This is the camera housing on top of a lunar rover's mast. Measure from the pan axis at the underside: x forward, y left, z up.

The pan shaft enters with a 10 mm journal and three M2 screws at (0, -8.5) and (±8.5, 0); a 2.5 mm stop pin hangs below at x -16. The camera, 30 mm square with a 44 mm hood, tilts ±62° about an axis at x -2, z 36; its lens is at y -27 and reaches x 18. Its bearing post stands on the floor at y -50 to -60, held from below by M3 at x -10 and 6, y -55. The tilt motor behind it, 28 mm in diameter, ends at y -86. A separate roof closes the top.

Folded for launch, a fork with an 8 mm gap stands across x 0 from y 31 to 47, up to z 6. The head, 0.42 kg complete, must be kept from turning there. Two a year.

Camera, post and motor stand in one line, so the box is long to the right: 99 mm across, 86 deep and 65 high. I mill it from one block of 6061, with 1.5 mm walls. A folded box would need seams and brackets for the same threads.

The hollow is 62 mm deep, so its corners have a 10 mm radius for a stout cutter. They also leave metal for the roof's M2 threads. The front is open from z 8 up and 87 mm wide, so that the hood swings freely; a 6 mm pillar stays at each side.

Under shaft and post the floor is 3 mm. Behind x -20 it carries nothing and goes down to 1 mm in two bays with a rib between. The post's screws are countersunk, to keep the underside flat.

For launch, a horn 7.7 mm wide reaches out to y 41. It enters the fork by 10 mm with 0.15 mm play a side, has a chamfered tip to find the gap, and a 7.5 mm root radius.

The part in CadQuery (millimetres):

```python
"""Head. Folded, its horn lies in the launch lock's fork, which so takes the head's unbalance off the pan drive."""

import cadquery as cq

PITCH = {2: 0.4, 2.5: 0.45, 3: 0.5, 4: 0.7}
CLEAR = {2: 2.4, 2.5: 2.9, 3: 3.4, 4: 4.5}
SUNK_HEAD = 6.8
LEAD = 0.3  # lead-in chamfer
DOWEL_GRIP = 0.02  # a dowel's hole is reamed so much under
DOWEL = 2.5
RIB = 2
TAIL_W = 7.7
PAN_BEARING = (10, 19, 5)
PAN_SCREWS = [(0, -8.5), (-8.5, 0), (8.5, 0)]
HEAD_PIN_R = 16
HEAD_X = (-68, 18)
HEAD_Y = (-90, 9)
HEAD_H = 65
HEAD_WALL = 1.5
HEAD_FLOOR = 3
HEAD_SILL = 8
HEAD_PILLAR = 6
HEAD_R = 10
HEAD_SKIN, HEAD_BAYS, HEAD_PAD_X, HORN_TIP, HORN_LEAD = 1, 2, -20, 41, 1.5
ROOF_SCREW_INSET = 2.8
TILT_X = -2
TILT_POST_Y = -50
TILT_POST_T = 10
TILT_POST_SCREW = 8


def between_ribs(start, end, count):
    """Both ends of each of so many like bays."""
    pitch = (end - start + RIB) / count
    return [(start + k * pitch, start + (k + 1) * pitch - RIB) for k in range(count)]


def block(x0, x1, y0, y1, z0, z1, r=0):
    """A block between these limits, with upright edges of radius r."""
    body = cq.Workplane("XY").box(x1 - x0, y1 - y0, z1 - z0, centered=False)
    if r:
        body = body.edges("|Z").fillet(r)
    return body.translate((x0, y0, z0))


ROOF_SCREWS = [(x, y) for x in (HEAD_X[0] + ROOF_SCREW_INSET, HEAD_X[1] - ROOF_SCREW_INSET) for y in (HEAD_Y[0] + ROOF_SCREW_INSET, HEAD_Y[1] - ROOF_SCREW_INSET)]
TILT_POST_SCREWS = [(TILT_X + x * TILT_POST_SCREW, TILT_POST_Y - TILT_POST_T / 2) for x in (-1, 1)]


def head_block(grow, r, z0):
    return block(HEAD_X[0] - grow, HEAD_X[1] + grow, HEAD_Y[0] - grow, HEAD_Y[1] + grow, z0, HEAD_H, r)


side, half, bays = HEAD_Y[1], TAIL_W / 2, between_ribs(HEAD_X[0] + HEAD_WALL, HEAD_PAD_X, HEAD_BAYS)
horn = (
    cq.Workplane("XY")
    .moveTo(0, side - 1)
    .lineTo(12, side - 1)
    .lineTo(12, side)
    .lineTo(half + 7.5, side)
    .tangentArcPoint((half, side + 7.5), relative=False)
    .lineTo(half, HORN_TIP - HORN_LEAD)
    .lineTo(half - HORN_LEAD, HORN_TIP)
    .lineTo(0, HORN_TIP)
    .mirrorY()
    .extrude(HEAD_FLOOR)
)

head = head_block(0, 1, 0).union(horn).cut(head_block(-HEAD_WALL, HEAD_R, HEAD_FLOOR))
for x0, x1 in bays:
    head = head.cut(block(x0, x1, HEAD_Y[0] + HEAD_WALL, side - HEAD_WALL, HEAD_SKIN, HEAD_FLOOR, HEAD_R))
head = head.cut(block(HEAD_X[1] - 2 * HEAD_R, HEAD_X[1], HEAD_Y[0] + HEAD_PILLAR, HEAD_Y[1] - HEAD_PILLAR, HEAD_SILL, HEAD_H))

# Blind threads in the roof's corners, over tapping holes that run three pitches further
head = (
    head.faces(">Z")
    .workplane(origin=(0, 0, HEAD_H))
    .pushPoints(ROOF_SCREWS)
    .cboreHole(2 - PITCH[2], 2, 5, 5 + 3 * PITCH[2])
    .pushPoints([(0, 0)])
    .hole(PAN_BEARING[0])
    .pushPoints(PAN_SCREWS)
    .hole(CLEAR[2])
)

# Seen from below, y is the piece's -y
head = (
    head.faces("<Z")
    .workplane(origin=(0, 0, 0))
    .pushPoints([(-HEAD_PIN_R, 0)])
    .cskHole(DOWEL - DOWEL_GRIP, DOWEL - DOWEL_GRIP + 2 * LEAD, 90)
    .pushPoints([(x, -y) for x, y in TILT_POST_SCREWS])
    .cskHole(CLEAR[3], SUNK_HEAD, 90)
)

result = head
```
